A slope mower without suspension carries each wheel on a gearmotor. This part joins one gearmotor to the deck's vertical side skirt, which is 4 mm steel. Positions are from the axle line, up positive.

- Skirt: its flat outer face runs from 93 below to 11 below.
- Gearmotor: flat mounting face with four M8 threads at (±60, +18) and (±47, -47). Bolts enter from the skirt's side.
- The motor, up to 102 across and centred 68 above the axle, passes inward through the part's plane.
- A bearing boss, 57 across on the axle line, stands 6.5 behind the mounting face.
- Load: 1.5 kN upward at the wheel, 76.5 outboard of the mounting face, with 0.9 kN outward at the ground, 165 below the axle, and 120 N m about the axle.
- Outdoors, wet grass, repeated shocks.
- 800 a year.

The upper bolts lie above the flat of the skirt, so the part has to stand up from it as two ears. About the lower bolts, the wheel's 1.5 kN at 76.5 mm makes 115 N m, and the 0.9 kN, 118 mm below them, another 106 N m. Over bolt rows 65 mm apart that is 1.7 kN at each upper bolt, 29 mm above the skirt's flat.

In 8 mm plate an ear about 56 mm wide then sees 83 MPa. In 4 mm it would see four times that, about 330 MPa, and S235 yields at 235. So I use 8 mm S235, laser cut flat and welded on.

The plate is 168 x 125 mm with 6 mm corners and reaches from the skirt's lower edge to 32 mm above the axle. Its saddle is open at the top. A 53 mm radius clears the motor by about 2 mm, and a 60 mm wide slot clears the bearing boss by about 1.5 mm. Four 9 mm holes take the bolts.

The part in build123d (millimetres):

```python
"""Drive bracket. The origin is on the axle line, in the gearmotor's mounting face; y is up and z points outboard. Its saddle clears the motor and the axle's inner bearing boss."""

from build123d import *

TYRE_D = 330
AXLE_Z = TYRE_D / 2
CLEAR = {3: 3.4, 4: 4.5, 5: 5.5, 6: 6.6, 8: 9, 10: 11}  # clearance holes
THICK_PLATE = 8
SKIRT_Z = 72
BRACKET_HALF, BRACKET_TOP = 84, 197
MOTOR_RISE = 68
CAN_D = 101
MOTOR_AT = (0, MOTOR_RISE)
MOUNTS = ((-60, 18), (60, 18), (-47, -47), (47, -47))

with BuildPart() as bracket:
    with BuildSketch():
        with Locations((0, (BRACKET_TOP + SKIRT_Z) / 2 - AXLE_Z)):
            RectangleRounded(2 * BRACKET_HALF, BRACKET_TOP - SKIRT_Z, 6)
        with Locations(MOTOR_AT):
            Circle(CAN_D / 2 + 2.5, mode=Mode.SUBTRACT)
        with Locations((0, 20)):
            SlotCenterToCenter(40, 60, rotation=90, mode=Mode.SUBTRACT)
        with Locations(*MOUNTS):
            Circle(CLEAR[8] / 2, mode=Mode.SUBTRACT)
    extrude(amount=-THICK_PLATE)

result = bracket.part
```
